The water-cooled lower arm of a seam welder ends 13 mm past the cabinet's left edge, and 6.7 kA must get from there to a copper bus block 127 mm further on, half of the time. In mm from that edge/above ground, the arm offers a flat top 27 mm wide at height 1000, with M8 threads on its centre line at -65, -35 and -5, and the block an upright face at 140/972-1022, through which two M8 screws come at height 997, 10 mm to either side of the same line. The upper arm, at the other pole, has its underside at 1029, and two 8 mm water hoses leave the lower arm's end at height 971 and turn into the wall at 72/968 and 104/968; 60 machines a year need this connection.

The current wants a short, thick path, and the hoses want the space below it. So I lay a 40 mm wide bar of ETP copper on the arm and let it bridge to the bus block over the hoses. It is milled from the side, then counterbored and tapped.

On the arm it is 22 mm thick and covers the last 93 mm of the flat. Less three screw holes that is about 2300 mm2, or 2.9 A/mm2. The bridge carries 6700 / (22 x 40) = 7.6 A/mm2 while welding, and its heat flows into the cooled arm.

Past the hoses the underside drops by 28 mm, so the end meets the bus block with the full 50 x 40 mm. At 22 mm high that joint would have less than half the area.

The top lies at 1022 mm, 7 mm under the upper arm. The three M8 heads are sunk 9 mm deep, as standing heads would bridge that gap and short the weld.

The model, in CadQuery:

```python
"""Lower link. Carries the current from the lower arm's tail to its bus block.

Zero is on the arm's axis, 971 mm above ground, level with the cabinet's left edge.
"""

import math
import cadquery as cq

PITCH = {3: 0.5, 4: 0.7, 5: 0.8, 6: 1, 8: 1.25, 10: 1.5, 12: 1.75}
CLEARANCE = {3: 3.4, 4: 4.5, 5: 5.5, 6: 6.6, 8: 9, 10: 11, 12: 13.5}
COUNTERBORE = {3: 6.5, 4: 8, 5: 10, 6: 11, 8: 15, 10: 17.5, 12: 20}
WIRE = 2
WELD_Z = 1013
WHEEL_R = 41
LOWER_Z = WELD_Z - WHEEL_R - WIRE / 2
LOWER_TOP = 29
UPPER_X = (-885, 235)
BUS_X = (140, UPPER_X[1])
LOWER_BUS_Z = (972, 1022)
LINK_HALF, LINK_SCREWS, LINK_BOLTS = 20, (-65, -35, -5), (-10, 10)


def tap(m, at, depth, run_out=3, point=140):
    """Blind threads, with the core hole some pitches deeper."""
    core = round(m - PITCH[m], 1)
    core_depth = depth + run_out * PITCH[m]
    tip = core * round(0.5 / math.tan(math.radians(point / 2)), 3)
    return (
        cq.Workplane("XY", origin=at)
        .polyline([
            (0, 0),
            (0, m / 2),
            (-depth, m / 2),
            (-depth, core / 2),
            (-core_depth, core / 2),
            (-core_depth - tip, 0),
        ])
        .close()
        .revolve(360, (0, 0), (1, 0))
    )


low, high = (z - LOWER_Z for z in LOWER_BUS_Z)

result = (
    cq.Workplane("XZ")
    .polyline([
        (-80, LOWER_TOP),
        (85, LOWER_TOP),
        (112, low),
        (BUS_X[0], low),
        (BUS_X[0], high),
        (-80, high),
    ])
    .close()
    .extrude(LINK_HALF, both=True)
    .edges("|Y")
    .edges(cq.selectors.NearestToPointSelector((85, 0, LOWER_TOP)))
    .fillet(12)
    .copyWorkplane(cq.Workplane("XY", origin=(0, 0, high)))
    .pushPoints([(x, 0) for x in LINK_SCREWS])
    .cboreHole(CLEARANCE[8], COUNTERBORE[8], 9)
)

for y in LINK_BOLTS:
    result = result.cut(tap(8, (BUS_X[0], y, (low + high) / 2), 17))
```
